- Hinged cover for a benchtop centrifuge with a round rim 246 mm across; 4,000 a year.
- Datum: rotor axis; z = 0 at the shut lid's lower edge; y to the rear.
- Hinge: 5 x 99 mm pin at y 128, z 6.5, turning with the lid, through a fixed knuckle 60 mm wide, radius 6.5. Spring legs push up at z 10.7.
- Open stop at 95°: upright housing wall 7.5 mm ahead of the pin.
- Striker: foot's top at z 8.5, 3 mm screws at (40.4, -95.7) and (26, -100.2), entering 6 mm; at x 40.4 the foot reaches back to y -86. The lock holds it at (50, -104.7).
- Inner cover: six 2.2 mm screws at radius 114.5, at 0, ±45, ±135 and 180° from the x axis, seats at z 4; its back reaches z 24 round the window, where the lid's hollow must be closed off.
- Window: 46 mm disc, snap legs 37.9 mm across, barbs 5.75 mm below its seat.
- Locked, it resists 200 N upward at the front edge.
- Blood, daily 70 % ethanol, 5 to 40 °C.

A 200 N pull at the front edge becomes 200 x 251 / 232.7 = 216 N at the striker. As the striker sits 50 mm off the middle, the pull also twists the lid: the hinge ears, 80 mm apart, take about 216 x 50 / 80 = 135 N each, in opposite directions. Three 1.7 mm ribs therefore run forward from each ear, and a seventh passes through the striker boss nearer the lock. The pull lies outside both screws and ahead of them, so the striker's foot presses on the other boss with 216 x 9.6 / 14.4 = 144 N and, at y -86, on the seventh rib. The screw nearer the lock may then see (216 x 18.7 + 144 x 14.2) / 9.7 = 627 N on 6 mm of thread in plastic, which must be tested.

Injection-moulded ABS gives the 2.5 mm dome, ribs, ears and screw bosses in one shot; slides form the pin holes. These are 4.96 mm, so they grip the pin.

The heel reaches 12 mm behind the pin. At 95° its lower corner lies 6.5 cos 5° + 12 sin 5° = 7.5 mm ahead of the pin and meets the wall.

The window's collar is 5.6 mm deep, leaving the barbs 0.15 mm play. A ring 52 mm across inside reaches down to z 24 and closes the hollow. Ethanol resistance needs a wiping test.

The part in build123d (millimetres):

```python
"""Lid, as shut. Heights are above the bench: the lid's lower edge, the brief's z = 0, is at LID_Z = 158.5."""

from math import cos, radians, sin, tan
from build123d import *

WALL = 2.5
RIM_R = 123
PILOT_22 = 1.7
PILOT_29 = 2.3
LID_Z, LID_TOP, DOME_R, SHOULDER_ANGLE = 158.5, 195, 286, 23.5
HINGE_Y = 128
HINGE_Z = 165
KNUCKLE_R = 6.5
KNUCKLE_W = 60
PIN_D = 5
TAB_W, TAB_Z, HEEL = 100, 171.7, 12
LINER_T = 2
SEAL_Z = 160.2
SEAL_R = 107
DISH_R = 97
CROWN_R = 38
CROWN_Z = 180.5
LINER_SCREW_R = 114.5
LINER_SCREW_ANGLES = (-45, 0, 45, 135, 180, 225)
LINER_BOSS_Z = 162.5
PORT_R = 23
PORT_HOLE_R = 19
PORT_Z = 193.6
PORT_COLLAR_Z = 188
EAR_RIBS = (-43.5, -38, -32, 32, 38, 43.5)
STRIKER_X, STRIKER_Y, STRIKER_T, STRIKER_BEND_Y, STRIKER_BEND_R = 50, -104.7, 2, 3.5, 3
STRIKER_HOLES = [(-9, 10.6), (-4.5, 25)]
LOW = (Align.CENTER, Align.CENTER, Align.MIN)
HINGE = Pos(0, HINGE_Y, HINGE_Z)
STRIKER = Plane((STRIKER_X + STRIKER_T / 2, STRIKER_Y, LID_Z), (0, -1, 0), (-1, 0, 0)).location


def polar(r, angles):
    return [(r * cos(radians(a)), r * sin(radians(a))) for a in angles]


def spot(place, *point):
    return tuple((place * Pos(*point)).position)


LINER_SCREWS = polar(LINER_SCREW_R, LINER_SCREW_ANGLES)
STRIKER_SCREWS = [spot(STRIKER, x, STRIKER_BEND_Y + STRIKER_BEND_R, z) for x, z in STRIKER_HOLES]


def spun(*section):
    """A body of revolution about z through (r, z) corners; a corner in a list is the middle of an arc."""
    with BuildPart() as body:
        with BuildSketch(Plane.XZ):
            with BuildLine():
                ring = [*section, *section[:2]]
                for a, b, c in zip(ring, ring[1:], ring[2:]):
                    if isinstance(b, list):
                        ThreePointArc(a, tuple(b), c)
                    elif not isinstance(a, list):
                        Line(a, b)
            make_face()
        revolve(axis=Axis.Z)
    return body.part


def pegs(places, z, d, height, draft=1):
    """Bosses or cored holes, d across at z, that widen by their draft up or down from there."""
    with BuildPart() as cones:
        with Locations(*[Pos(x, y, z) * Rot(X=180 * (height < 0)) for x, y, *_ in places]):
            Cone(d / 2, d / 2 + abs(height) * tan(radians(draft)), abs(height), align=LOW)
    return cones.part


def block(width, y0, y1, z0, z1, draft=1, x=0):
    """A box that narrows by its draft from z0 toward z1."""
    with BuildPart() as box:
        with BuildSketch(Plane.XY.offset(z0)):
            with Locations((x, (y0 + y1) / 2)):
                Rectangle(width, y1 - y0)
        extrude(amount=z1 - z0, taper=draft)
    return box.part


def dome(inset):
    """The lid's crown and shoulder."""
    centre = Vector(0, LID_TOP - DOME_R)
    with BuildPart() as body:
        with BuildSketch(Plane.XZ):
            with BuildLine():
                crown = CenterArc(centre, DOME_R - inset, 90, -SHOULDER_ANGLE)
                shoulder = TangentArc(crown @ 1, (RIM_R - inset, LID_Z), tangent=crown % 1)
                Polyline(shoulder @ 1, (0, LID_Z), crown @ 0)
            make_face()
        revolve(axis=Axis.Z)
    return body.part


def lid_tab(inset):
    with BuildPart() as tab:
        add(block(TAB_W - 2 * inset, 90, HINGE_Y + HEEL - inset, LID_Z, TAB_Z - inset))
        fillet(tab.edges().group_by(Axis.Z)[-1].sort_by(Axis.Y)[-1], 8 - inset)
        fillet(tab.edges().group_by(Axis.Z)[-1].filter_by(Axis.Y), 3 - inset)
    return tab.part


def dish(lift):
    """All that lies under the liner's dished face, lifted by so much."""
    return spun((0, LID_Z - 5), (150, LID_Z - 5), (150, LID_Z + lift), (SEAL_R + 2 + lift * 0.4, LID_Z + lift), (SEAL_R + lift * 0.4, SEAL_Z + lift),
                (DISH_R + lift * 0.3, SEAL_Z + lift), [70 + lift * 0.3, 174 + lift], (CROWN_R, CROWN_Z + lift), (0, CROWN_Z + lift))


notch = KNUCKLE_W + 0.8
boss_x, _, foot = STRIKER_SCREWS[0]
foot_top, rib, crown = foot + STRIKER_T, PORT_R + 3, CROWN_Z + LINER_T
with BuildPart() as room:
    add([dome(WALL), lid_tab(WALL)])
    add([pegs(LINER_SCREWS, LINER_BOSS_Z, 5, 10), pegs(STRIKER_SCREWS, foot_top, 6.5, 10)], mode=Mode.SUBTRACT)
    add(spun((rib, crown), (rib + 1.2, crown), (rib + 1.4, LID_TOP), (rib - 0.2, LID_TOP)), mode=Mode.SUBTRACT)  # shuts the lid's hollow off from the chamber
    add(pegs([(0, 0)], PORT_COLLAR_Z, 2 * PORT_HOLE_R + 3.4, 8), mode=Mode.SUBTRACT)
    add(block(notch + 6, HINGE_Y - 18, HINGE_Y + HEEL, LID_Z + LINER_T, TAB_Z + 3, -1) - block(notch, 100, 145, LID_Z, TAB_Z + 4, 0.6), mode=Mode.SUBTRACT)
    for x, y0, y1, z in [(boss_x, -RIM_R, -55, foot_top), *((x, 45, HINGE_Y + HEEL, LID_Z) for x in EAR_RIBS)]:  # ribs behind striker and hinge
        add(block(1.7, y0, y1, z, LID_TOP, -0.6, x) - dish(LINER_T + 0.1), mode=Mode.SUBTRACT)
with BuildPart() as lid:
    add([dome(0), lid_tab(0)])
    add(room.part, mode=Mode.SUBTRACT)
    add(block(notch, HINGE_Y - KNUCKLE_R - 0.6, 145, LID_Z, TAB_Z + 4, 0.6), mode=Mode.SUBTRACT)
    add([pegs([(0, 0)], PORT_COLLAR_Z, 2 * PORT_HOLE_R, 8, 0.6), pegs([(0, 0)], PORT_Z, 2 * PORT_R + 0.4, 3)], mode=Mode.SUBTRACT)
    add([pegs(LINER_SCREWS, LINER_BOSS_Z, PILOT_22, 6, -0.5), pegs(STRIKER_SCREWS, foot_top, PILOT_29, 6.6, -0.5)], mode=Mode.SUBTRACT)
    with Locations(HINGE * Rot(Y=90)):
        Cylinder(PIN_D / 2 - 0.02, TAB_W + 2, mode=Mode.SUBTRACT)

result = lid.part
```
